Both neutral cables of a 200 A service, supply and load, end in this piece, which also bonds them to the steel box. 20,000 a year.

Datum: the top face of the steel bridge it is screwed to, level with the meter's centre. The bridge has M5 threads 45 mm from the centreline, 13 up and 13 down, for M5 x 16 screws with 1.2 mm washers. Its top ends 59 from the centreline and drops away. The box's side wall is at 97.8. A screw head beneath comes up to 16 below the datum. An insulating block leaves a bay 43 high, open from 36 outwards.

Cables are 4.7 to 17.3 mm bare, laid in from the front, one above the other. Each is shut in by a sliding nut, 19 long, 22 wide for 9.5 mm of height, then 17.2, and 14 thick, with an M14 screw tightened to 17 N·m. The nuts must not fall out below. A small lead with an M4 ring also joins here.

Supply and load share one straight cradle, so neutral current crosses no joint between them. The bar is sawn from a 6061-T6 extrusion, drilled and tinned. It is 41 long: two 19 mm nuts and 3 for a stop pin, which crosses one groove at the lower end. The upper nut rests on the lower one.

The cradle is 18 wide with a 9 mm floor. Even 18 x 9 = 162 mm² of that floor carries 200 A at 1.2 A/mm².

A foot, 11 thick, reaches 37 mm sideways from the cradle's middle onto the bridge, while the body hangs 10 mm below the datum beside it. That clears the bridge's side by 2 mm, the wall by 6.8 and the screw head beneath by 6. The two bonding screws, 26 apart, take the clamp torque as 17 / 0.026 = 650 N each. Between them the foot is tapped M4 for the lead.

The model, in FreeCAD:

```python
"""Neutral bar.

Seen from the front, x points up, y left to the box's side wall and z at the viewer.
The origin is level with the meter's centre, 74 left of the centreline and 10 below the datum.
"""

import math

import FreeCAD as App
import Part
from FreeCAD import Vector

BOTH = (1, -1)
M5_CLEAR = 5.5
M4 = 4
FLOOR, CRADLE_R, CRADLE_UP, VEE = 9, 9, 6.5, 0.1  # 6 AWG to 350 kcmil; the shallow vee leaves no strand loose
NUT_UP = FLOOR + 19.5  # passes over the insulation of the largest cable
NUT_L, NUT_W, NUT_T, NUT_LEDGE, NUT_HOOK, NUT_PLAY = 19, 22, 14, 9.5, 0.25, 0.4
PIN_D, PIN_L, PIN_ROOM = 2, 8, 3
LUG_L = NUT_L + PIN_ROOM
LUG_W = 34
LUG_H = NUT_UP + NUT_T
BAR_L = LUG_L + NUT_L
BAR_FOOT = 37
BAR_FOOT_T = 11
BAR_DROP = 10
BAR_LEAD, BAR_SCREWS = (0, -25), [(s * 13, -29) for s in BOTH]


def symmetric(half):
    return [(-y, z) for y, z in reversed(half)] + half


def lug_section(length):
    """A cradle with two hooked grooves for the slide nut."""
    groove, lip = NUT_W / 2 + NUT_PLAY, NUT_UP + NUT_LEDGE
    sill, side = NUT_UP - NUT_PLAY, CRADLE_R + 4
    along = Vector(length, 0, 0)

    def at(y, z):
        return Vector(-length / 2, y, z)

    points = [at(y, z) for y, z in symmetric([(CRADLE_R, 0), (side, FLOOR - 1), (side, sill - 6),
                                              (LUG_W / 2, sill - 2), (LUG_W / 2, LUG_H)])]
    body = Part.Face(Part.makePolygon(points + points[:1])).extrude(along)
    foot = Part.makeBox(length, BAR_FOOT, BAR_FOOT_T, at(-BAR_FOOT, BAR_DROP))
    body = body.fuse(foot).removeSplitter()
    body = body.makeFillet(0.6, [e for e in body.Edges if e.Length > length - 0.01])

    # the vee meets the round of the cradle at (vee_y, vee_z)
    center = FLOOR + CRADLE_UP
    vee_y = (VEE * CRADLE_UP + math.sqrt(CRADLE_R**2 * (1 + VEE**2) - CRADLE_UP**2)) / (1 + VEE**2)
    vee_z = FLOOR + VEE * vee_y
    middle = math.atan2(center - vee_z, vee_y) / 2
    mid_y, mid_z = CRADLE_R * math.cos(middle), center - CRADLE_R * math.sin(middle)

    slot = Part.makePolygon([at(y, z) for y, z in symmetric([
        (CRADLE_R, LUG_H), (CRADLE_R, lip), (groove, lip + NUT_HOOK * (groove - CRADLE_R)),
        (groove, sill), (CRADLE_R, sill), (CRADLE_R, center)])])
    right = Part.Arc(at(CRADLE_R, center), at(mid_y, mid_z), at(vee_y, vee_z)).toShape()
    vee = Part.makePolygon([at(vee_y, vee_z), at(0, FLOOR), at(-vee_y, vee_z)])
    left = Part.Arc(at(-vee_y, vee_z), at(-mid_y, mid_z), at(-CRADLE_R, center)).toShape()
    channel = Part.Face(Part.Wire(slot.Edges + [right] + vee.Edges + [left])).extrude(along)
    return body.cut(channel)


def pin_seat(length):
    """A pin crosses the lower end of one groove; the slide nut drops onto it."""
    return Vector(PIN_ROOM - (length + PIN_D) / 2, LUG_W / 2, NUT_UP + NUT_LEDGE / 2)


bar = lug_section(BAR_L)
holes = [Part.makeCylinder(M5_CLEAR / 2, LUG_H, Vector(x, y, 0)) for x, y in BAR_SCREWS]
holes.append(Part.makeCylinder(M4 / 2, LUG_H, Vector(*BAR_LEAD, 0)))
holes.append(Part.makeCylinder(PIN_D / 2, PIN_L, pin_seat(BAR_L), Vector(0, -1, 0)))
bar = bar.cut(holes)

result = bar
Part.show(result)
```
